- Backbone of a gantry's tower; a 2.1 kg tool slide runs on it.
- Datum: supporting arm's front face (y forward), x from its left edge, z from its lower edge.
- Arm: M4 threads at (x, z) 7,8; 7,48; 23,34; 80.5,51.5.
- Rail: seat at y 6, x 58; M3 at z −42 to 358, every 100; end stops at z −96, 412.
- Slide: x 10–79, beyond y 19. Behind it, at x 38, a cable loop lies 0.6 off both faces and needs R7.4; it enters by an 18 mm hole at z 219.
- Belt, 181 N, on a wall at x 84: M3 at (y, z) 49,−87; 49,−78.5; 41,398; 41,408. Wall ends at z 417.
- Lid pusher: M3 at 18,−86; 76.5,−86; 18,99; its bar crosses the lowest 6 mm at y 4.25.
- Gas valve: M2 at 38,91; 38,107.
- Cable clips: M3 at 38,191.5; 75.5,16.5.
- Covers: M3 at x 108, z 84, 239, 394; left side, y 7, z −91, −16, 104.
- 400 yearly.

Everything runs along z, so one 6063 section, 523 long, does most of the work.

The back wall is 4 mm, raised to 6 under the rail, whose seat is milled. At the cable loop it thins to 2.5. That leaves 16.5 mm to the slide, so the loop rolls at (16.5 − 1.2) / 2 = 7.6 mm; a 4 mm wall would force it to 6.9.

On the right the section closes into a box, 32 wide and 88 deep, with walls mostly of 1.5 to 2 mm. It stiffens the tower against twist, and its left wall carries the belt. Behind the belt's screws that wall is 5 thick, for the threads and for the tensioner that pushes on its end. A post at the left takes the side cover's screws and two of the arm's.

At the foot the rail's seat is milled back by 2 mm, so the pusher's bar can cross. The spine is powder-coated.

CAD program (build123d, mm):

```python
"""Tower spine. x is as in the brief; y runs rearward, with the arm's front face at y = -6 and its lower edge at z = 96."""

import math
from build123d import *

PITCH = {2: 0.4, 2.5: 0.45, 3: 0.5, 4: 0.7, 5: 0.8}
TAP_DRILL = {2: 1.6, 2.5: 2.05, 3: 2.5, 4: 3.3, 5: 4.2}
CLEARANCE = {2: 2.4, 2.5: 2.9, 3: 3.4, 4: 4.5, 5: 5.5}
COUNTERBORE = {2: 4.4, 3: 6.2, 4: 7.6, 5: 9.5}
CLIP_SCREW = -7.5
FLEX_HOLE = 18  # its grommet passes the 14 wide tail of a flex circuit
GUIDES = {7: (4.8, 8, 17, 22.5, 12, 8, 2, 2.3, 45, 2.5), 12: (8, 13, 27, 35, 20, 15, 3, 4.5, 100, 3.5), 15: (10, 16, 32, 42, 25, 20, 3, 4.5, 120, 4)}
BELT_MID = 24
ANCHOR_HOLES = [(19, 0), (27.5, 0)]
TENSIONER = (34, 11.5)
TENSIONER_SLOTS = [(18, -8), (28, -8)]
OVERHANG = 9
NEEDLE = (44, -58)
ARM_Y = (-6, 389)
ARM_PORTS, ARM_COVER_PORT = [(7, 104), (7, 144)], (80.5, 147.5)
SADDLE_TOP = 106
Y_LOOP_X = 75.5
Y_CLIP_Z = 120
Y_ANCHOR_SCREW = 23
TOWER_Z = (-10, 513)
TOWER_MAIN = 81
TOWER_WIDTH = 116
STRIP_FRONT, BOX_LEFT, WALL_Y = -94, 84, (-12, ARM_Y[0])
SHIELD_LEFT = 1.2
SHIELD_T = 2
SHIELD_SCREWS, TOWER_POST_FRONT = [(-13, z) for z in (5, 80, 200)], -20
TOWER_COVER_SCREWS = [(108, z) for z in (180, 335, 490)]
Z_RAIL_X = 58
Z_RAIL_Z = (4, 504)
Z_STOP = (24, 8, 11)
Z_BELT_ENDS, Z_LOOP_X, Z_LOOP_WALL, TOWER_CABLE_WAY_Z = (TOWER_Z[0], TOWER_Z[1] + OVERHANG), 38, 2.5, 315
VALVE_AT = (38, 195)
VALVE_HOLES = [(0, -8), (0, 8)]
Z_CLIPS_Z = (280, 290)
PUSHER_STUDS = [(18, 10), (76.5, 10), (18, 195)]
SLIDE_BACK = WALL_Y[0] - GUIDES[12][1] - NEEDLE[1]
SLIDE_FACE = SLIDE_BACK - 6
PLANES = {"x": Plane.YZ, "y": Plane.XZ, "z": Plane.XY}
RIGHT = Vector(1, 0, 0)
BACK = Vector(0, 1, 0)
UP = Vector(0, 0, 1)
AXES = {"x": RIGHT, "y": BACK, "z": UP}


def both(half, middle=0):
    return middle - half, middle + half


def moved(points, by):
    return [(x + by[0], y + by[1]) for x, y in points]


def level(axis, at):
    return PLANES[axis].offset(-at if axis == "y" else at)


def rect(across, along, r=0):
    with BuildSketch() as sketch:
        with Locations((sum(across) / 2, sum(along) / 2)):
            size = abs(across[1] - across[0]), abs(along[1] - along[0])
            RectangleRounded(*size, r) if r else Rectangle(*size)
    return sketch.sketch


def discs(d, points=((0, 0),)):
    with BuildSketch() as sketch:
        with Locations(*points):
            Circle(d / 2)
    return sketch.sketch


def outline(*corners):
    """A closed outline through (x, y) corners; a third number rounds that corner."""
    points = [c[:2] for c in corners]
    area = sum(a[0] * b[1] - a[1] * b[0] for a, b in zip(points, points[1:] + points[:1]))
    with BuildSketch() as sketch:
        Polygon(*(points if area > 0 else points[::-1]), align=None)
    return rounded(sketch.sketch, *[c for c in corners if len(c) == 3])


def rounded(shape, *corners):
    """The sketch with the corner nearest to each (x, y, radius) rounded."""
    face = shape.face()
    for x, y, r in corners:
        face = face.fillet_2d(r, [face.vertices().sort_by_distance((x, y, 0))[0]])
    return Sketch([face])


def pad(shape, axis, span, mode=Mode.ADD):
    extrude([level(axis, min(span)) * face for face in shape.faces()], abs(span[1] - span[0]), dir=AXES[axis], mode=mode)


def cut(shape, axis, span):
    pad(shape, axis, span, Mode.SUBTRACT)


def drill(d, axis, span, points=((0, 0),)):
    cut(discs(d, points), axis, span)


def beyond(span, by):
    return span[1], span[1] + math.copysign(by, span[1] - span[0])


def tap(m, axis, span, points=((0, 0),), blind=True):
    """A tapped hole from its mouth; a blind one is drilled three pitches further."""
    drill(m, axis, span, points)
    if blind:
        drill(TAP_DRILL[m], axis, beyond(span, 3 * PITCH[m]), points)


def clear(m, axis, span, points=((0, 0),), seat=None):
    """A screw's clearance hole from the head's side, counterbored down to the seat."""
    drill(CLEARANCE[m], axis, span, points)
    if seat is not None:
        drill(COUNTERBORE[m], axis, (span[0], seat), points)


def rail_holes(size, span):
    pitch = GUIDES[size][8]
    count = int((span[1] - span[0] - 8) // pitch) + 1
    return [sum(span) / 2 + (k - (count - 1) / 2) * pitch for k in range(count)]


Y_BELT_Z = SADDLE_TOP + BELT_MID
Z_BELT_Y = NEEDLE[1] + SLIDE_FACE - BELT_MID
Z_ANCHOR_SCREWS = [(Z_BELT_Y, Z_BELT_ENDS[0] + z) for z, _ in ANCHOR_HOLES] + [(Z_BELT_Y - y, Z_BELT_ENDS[1] - z) for z, y in TENSIONER_SLOTS]
POST_X = (SHIELD_LEFT + SHIELD_T, 11)
Z_STOPS = [(Z_RAIL_X, end + way * Z_STOP[1] / 2) for end, way in zip(Z_RAIL_Z, (-1, 1))]
PUSHER_RELIEF = (Z_RAIL_X - 12, Z_RAIL_X + 12)  # the rail's seat is milled off where the pusher's bar crosses it


def tower_spine_section(stock=0):
    front, rear = WALL_Y
    section = outline(
        (POST_X[0], rear), (POST_X[0], TOWER_POST_FRONT), (POST_X[1], TOWER_POST_FRONT), (POST_X[1], front + 2, 1), (Z_LOOP_X - 11.5, front + 2), (Z_LOOP_X - 10, rear - Z_LOOP_WALL),
        (Z_RAIL_X - 10, rear - Z_LOOP_WALL), (Z_RAIL_X - 7, front), *[(x, front - stock) for x in both(7, Z_RAIL_X) if stock],
        (Z_RAIL_X + 7, front), (Z_RAIL_X + 9, front + 2), (BOX_LEFT + 2, front + 2), (BOX_LEFT + 2, front - 4), (BOX_LEFT, front - 6), (BOX_LEFT, STRIP_FRONT + 2, 1),
        (TOWER_MAIN - 2, STRIP_FRONT + 2), (TOWER_MAIN - 2, STRIP_FRONT), (TOWER_WIDTH, STRIP_FRONT, 3), (TOWER_WIDTH, rear, 2))
    left, right, boss = BOX_LEFT + 1.5, TOWER_WIDTH - 1.5, TOWER_COVER_SCREWS[0][0] - 4
    void = outline((left, STRIP_FRONT + 2, 1), (right, STRIP_FRONT + 2, 2), (right, front + 2, 1), (boss, front + 2), (boss - 2, rear - 2), (left + 2, rear - 2, 1), (left + 2, front - 4.6),
                   (left, front - 6.6), (left, Z_BELT_Y + TENSIONER[1] + 3.5), (BOX_LEFT + 5, Z_BELT_Y + TENSIONER[1]), (BOX_LEFT + 5, Z_BELT_Y - 3.5), (left, Z_BELT_Y - 7))
    return section - void


front, rear = WALL_Y
with BuildPart() as spine:
    pad(tower_spine_section(), "z", TOWER_Z)
    tap(3, "y", WALL_Y, [(Z_RAIL_X, z) for z in rail_holes(12, Z_RAIL_Z)] + Z_STOPS, blind=False)
    tap(3, "y", (rear, front), [(Z_LOOP_X, Z_CLIPS_Z[0] - CLIP_SCREW), (Y_LOOP_X, Y_CLIP_Z + CLIP_SCREW)] + TOWER_COVER_SCREWS + PUSHER_STUDS, blind=False)
    cut(rect(PUSHER_RELIEF, (TOWER_Z[0], Z_RAIL_Z[0] - Z_STOP[1])), "y", (front, front + 2))
    clear(4, "y", (TOWER_POST_FRONT, rear), ARM_PORTS + [ARM_COVER_PORT, (Y_ANCHOR_SCREW, Y_BELT_Z)])
    drill(FLEX_HOLE, "y", (rear, front), [(Z_LOOP_X, TOWER_CABLE_WAY_Z)])
    tap(2, "y", (rear, front), moved(VALVE_HOLES, VALVE_AT), blind=False)
    tap(3, "x", POST_X, SHIELD_SCREWS, blind=False)
    tap(3, "x", (BOX_LEFT, BOX_LEFT + 5), Z_ANCHOR_SCREWS, blind=False)

result = spine.part
```
